Four small wheels on a field robot use foam-filled tyres, size 10 x 2.50-6.5. The tyre cannot be let down or stretched over a flange. Two equal pieces, bolted together inside it, make each rim; this is one of them. Eighty a year.

- Tyre: bore 161, to sit tightly on a 165 seat. Its beads are 45 apart over their outsides and need flanges 184 across.
- The joint lies in the tyre's middle plane. Six M5 screws at radius 62 hold the halves together.
- Axle hub: 62 across, with a 19.8 mm pilot 5 long and four M6 threads at radius 25. The hub lies against one half, and its screws pass through both.
- Wheel torque reaches 44 N m. A landing puts 1,620 N on one wheel.
- Mud, water and kerbs.

A symmetrical joint lets one shape serve as both halves, so a single spinning mandrel makes all eighty. Turning them from solid would cut away nearly the whole blank. 5052-H32 in 2 mm sheet spins well and stands up to water.

The disc lies in the middle plane, directly under the tyre's load, so a landing square on the tyre does not bend it sideways. From there a 22 mm barrel, 165 across, runs out to the 184 mm flange. Two halves give 44 between the flanges, 1 mm less than the beads, and so clamp the tyre as the M5 screws close. The bends have an inside radius of 3.

The 20 mm centre hole fits the hub's pilot, which reaches through both discs. At 44 N m each M6 position carries 44 / 0.025 / 4 = 440 N, taken by friction under the heads. All holes are drilled in a jig after trimming.

CAD program (build123d, mm):

```python
"""Rim half."""

from math import cos, radians, sin
from build123d import *

CLEAR = {3: 3.4, 4: 4.5, 5: 5.5, 6: 6.6, 10: 10.2}
SHEET, BEND_R = 2, 3
HUB_SPIGOT = 20
HUB_SCREW_R = 25
RIM_D = 165
RIM_FLANGE = 184
RIM_W = 44
RIM_SCREW_R = 62
DOWN = (Align.CENTER, Align.CENTER, Align.MAX)


def polar(r, angle, about=(0, 0)):
    return about[0] + r * cos(radians(angle)), about[1] + r * sin(radians(angle))


def circle_of(r, count, start=0, about=(0, 0)):
    return [polar(r, start + 360 * k / count, about) for k in range(count)]


def level(z, points):
    """Places on the level z that look up."""
    return [Pos(x, y, z) for x, y in points]


def drill(places, d, depth, mode=Mode.SUBTRACT):
    with Locations(*places):
        Cylinder(d / 2, depth, align=DOWN, mode=mode)


def inset(line, t):
    """A line of points moved t to its left."""
    ways = [(Vector(b) - Vector(a)).normalized() for a, b in zip(line, line[1:])]
    left = [Vector(-w.Y, w.X) for w in ways]
    return [tuple(Vector(p) + (m + n) * (t / (1 + m.dot(n))))[:2] for p, m, n in zip(line, left[:1] + left, left + left[-1:])]


HUB_SCREWS, RIM_SCREWS = circle_of(HUB_SCREW_R, 4, 45), circle_of(RIM_SCREW_R, 6, 30)
RIM_LINE = [(HUB_SPIGOT / 2, 0), (RIM_D / 2, 0), (RIM_D / 2, RIM_W / 2), (RIM_FLANGE / 2, RIM_W / 2)]  # the side toward the tyre

inner = inset(RIM_LINE, SHEET)
with BuildPart() as rim:
    with BuildSketch(Plane.XZ) as section:
        Polygon(RIM_LINE + inner[::-1], align=None)
        for corner, r in ((RIM_LINE[1], BEND_R + SHEET), (inner[1], BEND_R), (RIM_LINE[2], BEND_R), (inner[2], BEND_R + SHEET)):
            fillet(section.vertices().sort_by_distance(corner)[0], r)
    revolve(axis=Axis.Z)
    for points, d in ((HUB_SCREWS, CLEAR[6]), (RIM_SCREWS, CLEAR[5])):
        drill(level(SHEET, points), d, SHEET)

result = rim.part
```
